Lid of a 500 V isolator, IP66, −25 to +40 °C, 50,000 a year. It carries knob and switch module. Datum: knob axis on outer face, z inward; box mouth 98.8 mm square about y 6.
- 2 mm gasket at z 31 on a 1 mm bead, 89.6 mm square, passing 3.9 mm inside the screw axes.
- Four screws, 84 mm square: 6.6 mm heads at z 9 under 8.3 mm caps, 4.3 mm shanks.
- Knob: 54.6 mm body, 12 mm stem, 12 x 2 mm O-ring, clip at z 8.5; turns 75°; two 8° lugs at 23 mm radius stop on the lid at 3 N·m.
- At OFF, two 8 mm shackles pass 13.5 mm from the axis, z −4.7, −37.5° from y.
- Module: 77 x 71 mm at z 10.5; ST 3.5 screws at (±25, −31.7), (25, 31.7), (−20.3, 31.7).
- 33.4 x 15.4 mm rating plate at y 41.

Sealing, stopping the knob and carrying the module all fall to this part. One injection moulding in flame-retardant polycarbonate does it: the plastic insulates and stays tough at −25 °C.

A 4 mm rim backs the gasket over the bead. Where the bead passes inside the screws, the ends of the screw bosses back it, from 3.4 to 5.1 mm off each axis. The screw heads pull on floors 4 mm thick.

The knob sits in a collar of 55.6 mm bore. Two 10 x 9 mm windows through the collar pass the shackles, and slides in the mould form them. Four lugs stand in the dish, two for each end of travel. At 3 N·m each takes 3000 / (2 x 23) = 65 N.

The O-ring's gland is 15.2 mm across. Round a 12 mm stem that leaves 1.6 mm for a 2 mm cord, a 20% squeeze.

Four 8 mm bosses carry the module. Their 2.9 mm pilot holes stop short of the outer face, so they open no path for water.

The model, in CadQuery:

```python
"""Lid."""

import math
import cadquery as cq

DRAFT, PLAY, RIB, WALL = 0.6, 0.1, 1.6, 2
SIDES = (-1, 1)
SCREW_PITCH = 84
WEB = 1.3
SMALL_BRIM_D = 8.3
SMALL_BRIM_T = 0.6
LID_W, LID_H, LID_R, LID_Y, LID_WALL, LID_T = 96.8, 31, 5.7, 6, 4, 2.5  # the rim is wide enough to back the gasket over the bead
SINK_D = 7.5
SINK_H = 9
CORNER_BOSS = 10.8
SHANK_D = 4.3
SINK_FLOOR = 4
BOSS_BORE = 6.8
LID_RIB_X, LID_RIB_END, CORNER_RIB_H = 11, 41.5, 16
SPOT_X, SPOT_YS, SPOT_D, SPOT_H = 36, (6, 21), 7, 0.2
CORNER_LINE, LINE_W, ENGRAVE = 34.4, 1, 0.4
PANEL_Y = 35
PANEL_H = 16
PANEL_X = 26
PANEL_W = 14
PLATE_W = 34
DIVIDER_Y, MARK_Y, MARK = 37.3, 40.2, 3.8
COLLAR_D, COLLAR_BORE, COLLAR_H, DISH_Z = 60, 55.6, 11, 4.5
HUB_D, HUB_Z, GLAND_D, GLAND_H, GLAND_LEAD, LEAD_ANGLE = 19.5, 8.5, 15.2, 3.3, 1.2, 20
LUG_IN, LUG_OUT, LUG_ANGLE = 20, 26.5, 8
LOCK_W, LOCK_H, LOCK_X, LOCK_Z = 10, 9, 13.5, -4.7  # windows for two 8 mm shackles
THROW = 75
STEM_D = 12
TERMINAL_X = 20.7
HOUSING_Z = 10.5
WELL_X = 25
WELL_KEY_X = 20.3
WELL_Y = 31.7
WELLS = [(-WELL_X, -WELL_Y), (WELL_X, -WELL_Y), (WELL_X, WELL_Y), (-WELL_KEY_X, WELL_Y)]  # one is offset, so the module fits one way round
PILOT_D = 2.9
BOSS_D = 8
CORNERS = [(i * SCREW_PITCH / 2, j * SCREW_PITCH / 2) for j in SIDES for i in SIDES]
LID_CORNERS = [(x, y + LID_Y) for x, y in CORNERS]


def level(z, y=0):
    return cq.Workplane("XY", origin=(0, y, z))


def rounded(length, width, radius):
    return cq.Sketch().rect(length, width).vertices().fillet(radius)


def pad(length, width, radius, z0, z1, at=((0, 0),), taper=DRAFT):
    """Drafted pads or pockets with round corners."""
    return level(z0).pushPoints(list(at)).placeSketch(rounded(length, width, radius)).extrude(z1 - z0, taper=taper)


def post(diameter, z0, z1, at=((0, 0),), taper=DRAFT):
    """Drafted round bosses or holes."""
    return level(z0).pushPoints(list(at)).circle(diameter / 2).extrude(z1 - z0, taper=taper)


def stop_lugs(angle, z0, z1):
    """Two opposed lugs with radial faces."""
    half = math.radians(LUG_ANGLE / 2)
    corners = [
        (r * math.cos(half), side * r * math.sin(half))
        for r, side in ((LUG_IN, -1), (LUG_OUT, -1), (LUG_OUT, 1), (LUG_IN, 1))
    ]
    lug = level(z0).polyline(corners).close().extrude(z1 - z0).rotate((0, 0, 0), (0, 0, 1), angle)
    return lug.union(lug.rotate((0, 0, 0), (0, 0, 1), 180))


def lock_windows():
    """The two padlock windows, as solids that narrow inward. At OFF they run beside the knob's grip bar, so a shackle has the whole length of the finger pocket in the knob."""
    window = (
        cq.Workplane("XZ", origin=(0, -COLLAR_D / 2, 0))
        .pushPoints([(-LOCK_X, LOCK_Z)])
        .placeSketch(rounded(LOCK_W, LOCK_H, 3))
        .extrude(-16, taper=DRAFT)
    )
    return window.union(window.rotate((0, 0, 0), (0, 0, 1), 180))


middle, inside = [(0, LID_Y)], LID_W - 2 * LID_WALL
windows = lock_windows().rotate((0, 0, 0), (0, 0, 1), -THROW / 2)

lid = pad(LID_W, LID_W, LID_R, LID_H, 0, middle).faces("<Z").edges().fillet(0.7)
cavity = pad(inside, inside, LID_R - LID_WALL, LID_H, LID_T, middle).faces("<Z").edges().fillet(0.8)
lid = (
    lid.cut(cavity)
    .union(post(CORNER_BOSS, LID_T, LID_H, LID_CORNERS))
    .cut(post(SINK_D, 0, SINK_H, LID_CORNERS))
    .cut(post(SMALL_BRIM_D + 3 * PLAY, 0, SMALL_BRIM_T, LID_CORNERS))  # seats for the brims of the caps
    .cut(post(SHANK_D + 4 * PLAY, SINK_H, SINK_H + SINK_FLOOR, LID_CORNERS))
    .cut(post(BOSS_BORE, LID_H, SINK_H + SINK_FLOOR, LID_CORNERS))
)

# wall ribs
rib_l = inside / 2 + 1 - LID_RIB_END
rib_pitch = 2 * LID_RIB_END + rib_l
lid = lid.union(
    level(LID_T, LID_Y).rarray(rib_pitch, 2 * LID_RIB_X, 2, 2).rect(rib_l, WALL).extrude(LID_H - LID_T, taper=DRAFT)
).union(
    level(LID_T, LID_Y).rarray(2 * LID_RIB_X, rib_pitch, 2, 2).rect(WALL, rib_l).extrude(LID_H - LID_T, taper=DRAFT)
)

# corner ribs
lid = lid.union(
    level(LID_T, LID_Y)
    .polarArray(SCREW_PITCH / math.sqrt(2) - CORNER_BOSS / 2 - 1, 45, 360, 4)
    .rect(4, RIB)
    .extrude(CORNER_RIB_H, taper=DRAFT)
)

lid = (
    lid.union(
        level(LID_T)
        .rarray(TERMINAL_X + inside / 2, 2 * WELL_Y, 2, 2)
        .rect(inside / 2 - TERMINAL_X, WEB)
        .extrude(WALL, taper=DRAFT)
    )
    .cut(post(SPOT_D, LID_T, LID_T - SPOT_H, [(i * SPOT_X, y) for i in SIDES for y in SPOT_YS]))  # ejector marks
    .union(post(BOSS_D, LID_T, HOUSING_Z, WELLS))  # module bosses
    .cut(post(PILOT_D, HOUSING_Z, WALL, WELLS, taper=0))
)

# collar, dish and bearing of the knob
lid = (
    lid.union(post(COLLAR_D, 0, -COLLAR_H))
    .union(post(COLLAR_D, LID_T, DISH_Z + LID_T))
    .cut(post(COLLAR_BORE, -COLLAR_H, DISH_Z))
    .cut(windows)
    .union(post(HUB_D, DISH_Z, WALL + PLAY))
    .union(post(HUB_D - WALL, DISH_Z + LID_T, HUB_Z))
    .cut(post(STEM_D + 2 * PLAY, WALL, HUB_Z, taper=0))
    .cut(post(GLAND_D, WALL, WALL + GLAND_H, taper=0))
    .cut(
        post(
            GLAND_D + 2 * GLAND_LEAD * math.tan(math.radians(LEAD_ANGLE)),
            WALL,
            WALL + 2 * GLAND_LEAD,
            taper=LEAD_ANGLE,
        )
    )
)
for side in SIDES:
    lid = lid.union(stop_lugs(side * (THROW / 2 + LUG_ANGLE), DISH_Z, WALL + 0.3))

# corner lines, and sunk panels with the two position marks
span = LID_W - 2 * CORNER_LINE
lines = (
    level(0)
    .rarray(LID_W, LID_W, 2, 2)
    .rect(span + LINE_W, span + LINE_W)
    .extrude(ENGRAVE)
    .cut(level(0).rarray(LID_W, LID_W, 2, 2).rect(span - LINE_W, span - LINE_W).extrude(ENGRAVE))
)
panels = (
    pad(PLATE_W, PANEL_H, 0.6, 0, ENGRAVE, [(0, PANEL_Y)], taper=0)
    .union(pad(PANEL_W, PANEL_H, 0.6, 0, ENGRAVE, [(-PANEL_X, PANEL_Y), (PANEL_X, PANEL_Y)], taper=0))
    .cut(
        level(0)
        .pushPoints([(-PANEL_X, DIVIDER_Y), (PANEL_X, DIVIDER_Y)])
        .rect(PANEL_W, LINE_W / 2)
        .extrude(ENGRAVE)
    )
    .cut(pad(MARK, MARK, 0.8, 0, ENGRAVE, [(PANEL_X, MARK_Y)], taper=0))
    .union(level(0).pushPoints([(PANEL_X, MARK_Y)]).rect(MARK - 2 * LINE_W, MARK - 2 * LINE_W).extrude(ENGRAVE))
    .cut(level(0).pushPoints([(-PANEL_X, MARK_Y)]).rect(LINE_W, MARK).extrude(ENGRAVE))
    .cut(
        level(0)
        .pushPoints([(-PANEL_X, MARK_Y + j * (MARK - LINE_W) / 2) for j in SIDES])
        .rect(3 * LINE_W, LINE_W)
        .extrude(ENGRAVE)
    )
)
lid = lid.cut(lines.translate((0, LID_Y, 0))).cut(panels.translate((0, LID_Y, 0)))

result = lid
```
